Two 5 mm aluminium plates form the side frame of a robot's track, and this part holds them 20 mm apart at each of nine main M10 bolts a side, or 1,080 places a year. The plates have 14.2 mm holes there. The frame is closed on the bench and only later bolted to the robot, so the part must stay in place with no bolt in it, and then bear a clamping force of 10 kN in wet and mud. At two of the nine places the slide that tightens the track, 19.6 mm thick, runs along the part in a slot 18.4 mm wide.

The part needs two faces 20 mm apart and something that keeps it in the holes until the bolt arrives. A turned bush with a spigot at each end does both. I take 6061-T6, anodised, the same metal as the plates, so bush and plates do not corrode each other in the wet. The stainless bolt remains an unlike metal; its surface is small beside the aluminium's, and the anodising slows the attack.

The middle is 18 mm across, which leaves 0.4 mm of play in the slide's slot, and exactly as long as the gap. Round the 14.2 mm hole its shoulder has π/4 x (18² - 14.2²) = 96 mm², so 10 kN presses with 104 MPa, well under the alloy's yield.

The spigots are 14 mm and reach 4.5 mm into each 5 mm plate. Ending 0.5 mm short matters: the bolt then clamps the plates and never the spigot's end. Chamfers of 0.6 mm help the second plate find all its spigots at once. The bore is 10.5 mm for the M10 bolt.

The model, in CadQuery:

```python
"""Frame spacer."""

import cadquery as cq

FRAME_GAP = 20
FRAME_T = 5
FRAME_HALF = FRAME_GAP / 2 + FRAME_T
SPIGOT_D = 14

end = FRAME_HALF - 0.5
collar = cq.Workplane("XY").cylinder(FRAME_GAP, 18 / 2)
spacer = (
    cq.Workplane("XY")
    .cylinder(2 * end, SPIGOT_D / 2)
    .faces("|Z")
    .edges()
    .chamfer(0.6)
    .union(collar)
    .faces(">Z")
    .workplane(origin=(0, 0, 0))
    .hole(10.5)
)

result = spacer
```
